A robot's vacuum gripper has two cross beams above and three suction bars below. Two of these pieces join them, one near each end of the beams.

- Datum: the gripper's middle; x runs along the piece.
- Beams: 40 mm wide, at x -90 and 90, with slots that take M6 nuts from below.
- Suction bars: 100 mm wide, at x -148, -12 and 166. Each has two M6 threads in its top under each piece, 13 mm deep, 30 mm either side of its middle.
- The bars must be removable while the beams stay in place.
- Nothing may stand out below between piece and bars.
- Load on each piece at rest: 120 N, from a 20 kg carton and the bars, at worst all under the bar at x 166.
- Light weight counts, since it comes off the robot's payload.
- Two per gripper, 300 a year; indoors.

Stress hardly matters here. With 120 N at 76 mm beyond a beam, a 28.6 mm square bar sees about 3 MPa at a screw hole. Stock that needs only sawing and drilling is the better guide, and 6061 aluminium keeps each rail under 1 kg.

The rail is 417 mm long. Six plain 6.6 mm holes at x -178, -118, -42, 18, 136 and 196 take the bars' screws from above. All lie clear of the beams, so a bar comes off without touching the frame.

Two more holes, at x -90 and 90, take the screws up into the beams. They come in the gaps between the bars, and are countersunk from below so that nothing stands out there. At this height 40 mm screws serve both ways, with 11.4 mm left beyond the rail.

Each rail is sawn, and drilled in a jig.

CAD program (OpenSCAD, mm):

```openscad
// Gripper rail. Its top lies on z = 0, and y = 0 is its own middle, not the gripper's.

$fn = 96;
eps = 0.01;

SCREW = 6;
CLEAR = 6.6;
SUNK_HEAD = 2.24;  // a countersunk head, in thread diameters
PROFILE_X = 90;
GRIP_RAIL = 28.575;
GRIP_L = 417;
BAR_X = [-148, -12, 166];
BAR_SCREW_PITCH = 60;

// A through hole from z = 0 down.
module drilled(d, depth) {
    translate([0, 0, -depth - eps])
        cylinder(d = d, h = depth + 2 * eps);
}

module countersunk(screw) {
    r = SUNK_HEAD * screw / 2;
    translate([0, 0, -r])
        cylinder(r1 = 0, r2 = r + eps, h = r + eps);
}

BAR_SCREWS_X = [for (x = BAR_X, s = [-1, 1]) x + s * BAR_SCREW_PITCH / 2];

difference() {
    translate([-GRIP_L / 2, -GRIP_RAIL / 2, -GRIP_RAIL])
        cube([GRIP_L, GRIP_RAIL, GRIP_RAIL]);

    for (x = BAR_SCREWS_X)
        translate([x, 0, 0])
            drilled(CLEAR, GRIP_RAIL);

    // hung from the profiles by screws from under
    for (x = [-PROFILE_X, PROFILE_X])
        translate([x, 0, -GRIP_RAIL])
            rotate([180, 0, 0]) {
                drilled(CLEAR, GRIP_RAIL);
                countersunk(SCREW);
            }
}
```
